- The barrel of a servo motor. It holds the stator, joins two end shields 38 mm apart and leads 40 W of heat to the front.
- Datum: front end, z = 0.
- Stator: twelve steel segments closed into a ring, 36.03 mm across, from z = 3.7 to 31.7. It goes in from the front, needs a stop, and must be squeezed so that its joints close.
- Shields: a spigot 35.97 mm across and 2.5 mm long enters each end, with an O-ring on it.
- Two M3 tie screws pass through on a 46 mm circle at 45° and 225°.
- At 135° and 315° on that circle, 7 mm heads of M4 screws lie in front and need a driver's way from the rear.
- Neighbouring motors stand at 45 mm pitch.
- Wall temperature about 95 °C; 20,000 a year.

The section can be the same from end to end, which suits an extrusion: no draft, and the screw corners come free. 6063-T6 is anodised black as a bar, and only then sawn, bored from both ends and drilled. The film insulates, and the barrel round a 230 V winding is earthed through its bare end faces on the shields; in the bore, film would also tighten the stator's fit.

The outside is 40 mm square. Two corners are relieved along the whole length for the M4 screws and their driver, and the other two stay full for 3.4 mm tie-screw holes. The wall is 2 mm at the flats and 1.05 mm at the reliefs.

The extruded bore is 35 mm. Boring both ends to 36 mm leaves a 3.6 mm long land, which stops the stator.

The 0.03 mm shrink fit strains the wall by 0.08%, about 58 MPa on average and more in the thin corners. Aluminium outgrows steel by that 0.03 mm after some 76 K, so the stator is bonded as well.

From mid-stack to the front, 40 W crosses 450 mm² of metal over 18 mm, a drop of about 8 K.

The model, in build123d:

```python
"""Stator housing."""

from math import sqrt
from build123d import *

FRAME = 40
CORNER_R = 1.5
RELIEF_R = 4
RELIEF_AT = 12.3
BOLT_CIRCLE = 46
MOUNT_ANGLE, TIE_ANGLE = 135, 45
FRONT_L = 8
HOUSING_L = 38
LEAD_IN = 0.3
BORE = 36  # stator seat, and the seats of both shields' spigots
LAND_D = 35  # the extruded bore, left as the stator's stop
SPIGOT_L = 2.5
SEAT_DEPTH = SPIGOT_L + 0.2
TIE_HOLE = 3.4
SHEET = 0.35
SHEETS = 80
STACK_L = SHEET * SHEETS  # each bonded stack is gauged to within 0.2 of this, by a sheet more or less
STACK_ROOM = 1.2  # between the stack and the front spigot
STACK_X = FRONT_L + SPIGOT_L + STACK_ROOM
STACK_END_X = STACK_X + STACK_L


def section(*points):
    """Half section through the axis, from (radius, z) corners."""
    with BuildSketch(Plane.XZ) as half:
        with BuildLine():
            Polyline(*points, close=True)
        make_face()
    return half.sketch


def reliefs(angle):
    """The room for screw heads in two opposite corners."""
    with BuildSketch() as corners:
        with PolarLocations((RELIEF_AT + FRAME / 4) * sqrt(2), 2, angle, rotate=False):
            RectangleRounded(FRAME / 2, FRAME / 2, RELIEF_R)
    return corners.sketch


def body_outline():
    """The square frame, relieved behind the two mounting holes."""
    with BuildSketch() as outline:
        Rectangle(FRAME, FRAME)
        add(reliefs(MOUNT_ANGLE), mode=Mode.SUBTRACT)
        fillet([v for v in outline.vertices() if max(abs(v.X), abs(v.Y)) > FRAME / 2 - 0.01], CORNER_R)
    return outline.sketch


r, stop, seat = BORE / 2, STACK_END_X - FRONT_L, HOUSING_L - SEAT_DEPTH
with BuildPart() as part:
    extrude(body_outline(), HOUSING_L)
    revolve(section((0, 0), (r + LEAD_IN, 0), (r, LEAD_IN), (r, stop), (LAND_D / 2, stop), (LAND_D / 2, seat), (r, seat),
                    (r, HOUSING_L - LEAD_IN), (r + LEAD_IN, HOUSING_L), (0, HOUSING_L)), Axis.Z, mode=Mode.SUBTRACT)
    with PolarLocations(BOLT_CIRCLE / 2, 2, TIE_ANGLE):
        Hole(TIE_HOLE / 2)

result = part.part
```
